Below the knee drive of a child's exoskeleton, the shank must draw out by 80 mm in 10 mm steps, and this part joins it to the drive. From the knee axis, u runs backward. The drive's hub offers a flat face with four M5 screws and two 4 mm dowels on a 39 mm circle. The shank is a flat bar, 7.94 mm thick, from u = -35.85 to 11.85, with its near face 6.56 mm from the hub's. Its top is 54 mm above the axis when short and 26 mm below when drawn out, and an M4 thread in its front edge moves from 40 mm above to 40 mm below. Two M5 screws clamp it through a 6 mm slot along u = -12. A 5 mm stop pin is needed 34 mm in front of the axis. The knee brake loads the joint with 48 N m. Left and right legs together need 60 a year, preferably of one kind.

I mill a channel from one 7075 block, 62 mm wide and 112 mm high. Its 6.56 mm web lies on the hub, with countersunk M5 holes so that the bar slides over the heads. The channel is 48 mm wide and leaves the bar 0.15 mm a side.

The longest setting decides the height. The guide reaches 56 mm below the axis, so 30 mm of bar stays inside. With the wall forces about 20 mm apart, 48 N m makes 2.4 kN, which the 6 mm front wall and 8 mm rear wall take.

Nine holes at a 10 mm pitch in the front wall give the 80 mm of travel, and one M4 screw sets the length. M5 clamp threads lie 38 and 50 mm from the axis both above and below. The hole pattern is the same either way up, so one kind serves both legs.

The stop pin is pressed into the web, and a small relief beside it lets the reamer in. The two rear M5 screws lie 13.8 mm behind the axis, in line with the rear wall, so this is open over its middle 44 mm to let their heads in. Six 15 mm holes pierce the web, to save weight.

The part in FreeCAD (millimetres):

```python
"""Shank guide. z from the face that lies on the knee hub. Its row of holes sets the shank's length."""

from math import cos, radians, sin

import FreeCAD as App
import Part
from FreeCAD import Vector

BAR_T = 7.94
SLIP = 0.02  # play of the dowels, added to their holes
CLEARANCE = {2: 2.4, 2.5: 2.9, 3: 3.4, 4: 4.5, 5: 5.5}
SUNK_HEAD = 2.24
INDEX = 10  # pitch of all adjusting holes
OUTPUT_PCD = 39
DOWEL_D = 4
STOP_D, STOP_R = 5, 34
STOP_SEAT = STOP_D - 0.02
GUIDE_IN, GUIDE_OUT, GUIDE_HALF, GUIDE_FRONT, GUIDE_REAR, GUIDE_HOLES = 107, 130.5, 56, -42, 20, 9
BAR_X = 116
BAR_FRONT = -36
BAR_REAR = 12
BAR_SLOT_U, BAR_CLAMPS = -12, (38, 50)
GUIDE_WINDOWS = [(-26.5, 27), (-26.5, 45), (2.5, 39)]
UP, DOWN = Vector(0, 0, 1), Vector(0, 0, -1)
WEST = Vector(-1, 0, 0)


def level(points, z):
    return [Vector(u, v, z) for u, v in points]


def circle(pcd, count, start=0):
    return [(pcd / 2 * cos(radians(start + 360 * k / count)), pcd / 2 * sin(radians(start + 360 * k / count))) for k in range(count)]


def holes(places, way, d, depth, lead=0.0):
    """Tools for holes that start on a face; way points out of the face."""
    tools = [Part.makeCylinder(d / 2, depth, place, -way) for place in places]
    if lead:
        tools += [Part.makeCone(d / 2 + lead, d / 2, lead, place, -way) for place in places]
    return tools


def countersinks(places, way, m, depth):
    return holes(places, way, CLEARANCE[m], depth, (SUNK_HEAD * m - CLEARANCE[m]) / 2)


OUTPUT_HOLES, OUTPUT_DOWELS = circle(OUTPUT_PCD, 4, 45), circle(OUTPUT_PCD, 2, 90)
WEB_T = GUIDE_OUT - BAR_X - BAR_T
BAR_Z = -WEB_T - BAR_T / 2
GUIDE_INDEX = [Vector(GUIDE_FRONT, (k - (GUIDE_HOLES - 1) / 2) * INDEX, BAR_Z) for k in range(GUIDE_HOLES)]

height = GUIDE_OUT - GUIDE_IN
guide = Part.makeBox(GUIDE_REAR - GUIDE_FRONT, 2 * GUIDE_HALF, height, Vector(GUIDE_FRONT, -GUIDE_HALF, -height))
for x, r in ((GUIDE_FRONT, 1.5), (GUIDE_REAR, 4)):
    corners = [
        e for e in guide.Edges
        if e.BoundBox.ZLength > height - 0.01
        and abs(e.CenterOfMass.x - x) < 0.01
        and abs(abs(e.CenterOfMass.y) - GUIDE_HALF) < 0.01
    ]
    guide = guide.makeFillet(r, corners)

guide = guide.cut(Part.makeBox(BAR_REAR - BAR_FRONT, 120, height, Vector(BAR_FRONT, -60, -WEB_T - height)))
guide = guide.cut(Part.makeBox(30, 120, height, Vector(0, -60, -WEB_T - BAR_T - height)))
guide = guide.cut(Part.makeBox(2 * GUIDE_REAR, 44, BAR_T, Vector(-GUIDE_REAR, -22, -WEB_T - BAR_T)))
# room for the stop pin's reamer
guide = guide.cut(Part.makeCylinder(7, height, Vector(BAR_FRONT + 6.2, 0, -WEB_T - height)))
guide = guide.removeSplitter()

tools = countersinks(level(OUTPUT_HOLES, -WEB_T), DOWN, 5, WEB_T)
tools += holes(level(OUTPUT_DOWELS, 0), UP, DOWEL_D + SLIP, WEB_T, 0.3)
tools += holes(level([(-STOP_R, 0)], 0), UP, STOP_SEAT, WEB_T, 0.3)
tools += holes(level([(BAR_SLOT_U, v * way) for v in BAR_CLAMPS for way in (-1, 1)], 0), UP, 5, WEB_T)
tools += holes(level([(u, v * way) for u, v in GUIDE_WINDOWS for way in (-1, 1)], 0), UP, 15, WEB_T)
tools += holes(GUIDE_INDEX, WEST, CLEARANCE[4], BAR_FRONT - GUIDE_FRONT)
for tool in tools:
    guide = guide.cut(tool)

result = guide.removeSplitter()
Part.show(result)
```
